- A glass gripper hangs from a plate by a level pin, about which it can sway 4 degrees. This part joins plate and pin; one stands at each end of the pin's bush.
- Datum: the pin's axis. The plate's underside is 59 mm above it, 232 wide and 10 thick.
- Pin: 16 mm. The bush is 61.6 long and turns between the two parts, whose inner faces are 62 apart.
- Worst load: 11.8 kN straight down on the front one, because the pane hangs well forward. The rear one is pushed up with about 8 kN.
- 40 a year; dry workshop.

The pull enters at a 16 mm hole and leaves through a seam along the plate, so the shape widens upward: a 17 mm radius round the pin and 140 mm at the top.

The weakest section is beside the hole, where (34 - 16) x 8 = 144 mm2 carries 11.8 kN at 82 N/mm2. The pin presses on the hole with 11,800 / (16 x 8) = 92 N/mm2. An 8 mm plate is therefore enough.

Two triangular windows leave a middle bar of 11 mm and sloping bars of at least 17, which carry more section than the hole does.

S355 plate is laser-cut with the windows. The pin hole is left small and reamed after welding, through both cheeks in line, because welding would pull two finished holes apart and the pin would bind.

The model, in CadQuery:

```python
"""Hanger cheek. Its origin is the sway pin."""

import math
import cadquery as cq


def sin(degrees):
    return math.sin(math.radians(degrees))


def cos(degrees):
    return math.cos(math.radians(degrees))


def angle(x, y):
    return math.degrees(math.atan2(y, x))


DISC_T = 6
CALIPER_THICK = 70
SWIVEL_Z = 1505
HANGER_T = 10
HANGER_Z = SWIVEL_Z - DISC_T / 2 - CALIPER_THICK - HANGER_T
CHEEK_W = 140
CHEEK_T = 8
CHEEK_R = 17
CHEEK_BAR = 11
SWAY_Z = 1363
SWAY_PIN = 16
BOTH = (-1, 1)


def belted(*wheels):
    """The outline round circles (x, y, radius), taken anticlockwise."""
    runs = []
    for (ax, ay, ar), (bx, by, br) in zip(wheels, wheels[1:] + wheels[:1]):
        out = angle(bx - ax, by - ay) - math.degrees(math.acos((ar - br) / math.hypot(bx - ax, by - ay)))
        runs.append(((ax + ar * cos(out), ay + ar * sin(out)), (bx + br * cos(out), by + br * sin(out))))
    outline = cq.Workplane("XY").moveTo(*runs[0][0])
    for (_, b), (c, _) in zip(runs, runs[1:] + runs[:1]):
        outline = outline.lineTo(*b).tangentArcPoint(c, relative=False)
    return outline.close()


top = HANGER_Z - SWAY_Z
cheek = (
    belted((0, 0, CHEEK_R), (CHEEK_W / 2 - 4, top - 4, 4), (4 - CHEEK_W / 2, top - 4, 4))
    .extrude(CHEEK_T)
    .cut(cq.Workplane("XY").circle(SWAY_PIN / 2).extrude(CHEEK_T))
)
for s in BOTH:
    window = belted(*[(s * (CHEEK_BAR / 2 + 3), 22, 3), (s * 38, top - CHEEK_BAR, 3), (s * (CHEEK_BAR / 2 + 3), top - CHEEK_BAR, 3)][::s])
    cheek = cheek.cut(window.extrude(CHEEK_T))

result = cheek
```
